Two side rails join the front and rear arms of a small quadcopter and, with a plate glued above and below, make a box. Four rails are needed a year.

Measured from the rail's middle:
- The arms' inner faces are at y ±174. Each has a mortise at mid-height, 9.2 wide, 4.2 high and 8.5 mm deep, with its corners rounded to 1.5 mm.
- The plates are 2 mm thick and 12 mm apart.
- The two rails' centre lines are 84 mm apart. The box is twisted by up to 0.9 N m.
- At y ±162, three motor leads of 2 mm pass sideways through the rail at mid-height.
- It is used indoors and on dry days.

A rail butted against an arm would hang on end-grain glue, so each end gets a tenon. It is 6 x 4 x 8 mm, which leaves 0.2 mm in the mortise's height and 0.5 mm at its bottom for glue. A 0.5 mm chamfer helps it in. The shoulders are 348 mm apart and set the distance between the arms.

Planed spruce, sawn to length, is light and glues well. The section is 6 x 12 mm with 1 mm rounded edges, so 4 mm of flat land meets each plate. The twist puts 900 / (2 x 84 x 14) = 0.38 N/mm along that joint, or about 0.1 MPa, which wood glue carries easily.

Three 2 mm leads bundle to about 4.3 mm. A 6 mm hole passes them and leaves 3 mm of wood above and below.

The model, in CadQuery:

```python
"""Rail."""

import cadquery as cq

WHEELBASE = 360  # between the arms
ARM = 12
EDGE_R = 1  # sanded edges of arms and rails
RAIL_W = 6
ARM_FACE = (WHEELBASE - ARM) / 2  # inner face of each arm
TENON_T, TENON_L, TENON_LEAD = 4, 8, 0.5  # on both ends of each rail, at the arm's neutral axis
RAIL_L = 2 * (ARM_FACE + TENON_L)
LEAD_HOLE, LEAD_HOLE_Y = 6, ARM_FACE - 12  # way out for the phase leads

tenons = cq.Workplane("XY").box(RAIL_W, RAIL_L, TENON_T).edges("|X").chamfer(TENON_LEAD)
lead_holes = (
    cq.Workplane("YZ")
    .pushPoints([(end * LEAD_HOLE_Y, 0) for end in (-1, 1)])
    .circle(LEAD_HOLE / 2)
    .extrude(RAIL_W, both=True)
)
rail = (
    cq.Workplane("XY")
    .box(RAIL_W, 2 * ARM_FACE, ARM)
    .edges("|Y")
    .fillet(EDGE_R)
    .union(tenons)
    .cut(lead_holes)
)

result = rail
```
